- Clamps a busway joint: two bolts squeeze a stack of flat conductors between upper and lower plates. 2,400 a year.
- Datum: the joint's middle. The bolts stand at ±52 mm across the run, in 16 mm sleeves.
- Each bolt pulls 33 kN through a 100 mm disc spring, 8.2 mm high when free, under a 56 × 2.8 mm seat. Springs and seats slide in from the side.
- Below, the nuts have flats 39 mm apart and must not turn at 80 N m.
- Conductor laps 180 mm wide lie 33 to 64 mm either side of the middle.
- Housing tongues, 270 mm wide and 2 mm thick, slide under the slack plate. They reach from the housings, at ±160 mm, to ±33 mm, and pass earth current through it.
- Room above the tongues: 44 mm.
- Joint heat leaves here; shell rise: 55 K.
- Load on top: 900 N.

Two springs press on two spots, yet 180 mm of conductor width has to share 66 kN. Two posts, 11 mm thick and 23 mm high, therefore run the full 270 mm across the run and stiffen the plate over the laps.

Springs, nuts and tongues all need features that run straight in that same direction. One 6061-T6 extrusion, sawn and drilled with two 17 mm holes, gives them all.

- The T-slot is 108 mm wide, 4 mm clear each side of a spring. Its arms retain the seats.
- The 40 mm mouth leaves 0.5 mm beside each nut flat, so the nut cannot turn.
- Wings 3 mm thick reach ±154 mm, 6 mm short of the housings. Their undersides rise 2 mm over the last 8 mm to let the tongues in.
- Eight 3 mm fins with 5 mm gaps add cooling surface.

Powder coat covers the plate except at the spring seats and earth contacts.

CAD program (CadQuery, mm):

```python
"""Pressure plate. Finned extrusion; its T-slot holds the disc springs, and the slot's mouth keeps the nuts from turning.

Drawn as the upper plate: x runs along the run and y across it, both from the joint's middle; z = 0 is the plate's underside,
66 mm above the joint's middle. The lower plate is the same part, turned over about the x axis.
"""

import cadquery as cq

CASE_W = 270
WING_LEAD = 2
WING_RAMP = 8
BOLTS = [(0, -52), (0, 52)]
SLEEVE_HOLE = 17
WING_X, WING_T, FOOT_X, BASE_T = 154, 3, 102, 8.5
FIN_X, FIN_PITCH, FINS, FIN_T, FIN_H = 72, 8, 4, 3, 18
POST_X, POST_H, ARM_H, LIP_W, LIP_H = 65, 23, 25.5, 5.5, 27.5
MOUTH_X, MOUTH_H, SLOT_X, SLOT_H = 20, 21, 54, 18
RIB_W, RIB_H, PROFILE_R = 3, 1.5, 0.5

# right half of the profile, from the wing's underside up and in to the slot's floor
right = [(WING_X - WING_RAMP, 0), (WING_X, WING_LEAD), (WING_X, WING_T), (FOOT_X, WING_T)]
for i in reversed(range(FINS)):
    x = FIN_X + i * FIN_PITCH
    right += [(x + FIN_T / 2, BASE_T), (x + FIN_T / 2, FIN_H), (x - FIN_T / 2, FIN_H), (x - FIN_T / 2, BASE_T)]
right += [(POST_X, BASE_T), (POST_X, POST_H), (MOUTH_X + LIP_W, ARM_H), (MOUTH_X + LIP_W, LIP_H), (MOUTH_X, LIP_H),
          (MOUTH_X, MOUTH_H), (SLOT_X, SLOT_H), (SLOT_X, BASE_T)]
left = [(-x, z) for x, z in reversed(right)]

# the rib is under one side only
rib = [(MOUTH_X, 0), (MOUTH_X, -RIB_H), (MOUTH_X + RIB_W, -RIB_H), (MOUTH_X + RIB_W, 0)]

outline = rib + right + left
section = cq.Sketch().polygon(outline + outline[:1]).vertices().fillet(PROFILE_R)

plate = cq.Workplane("XZ").placeSketch(section).extrude(CASE_W / 2, both=True)
holes = cq.Workplane("XY").pushPoints(BOLTS).circle(SLEEVE_HOLE / 2).extrude(LIP_H, both=True)

result = plate.cut(holes)
```
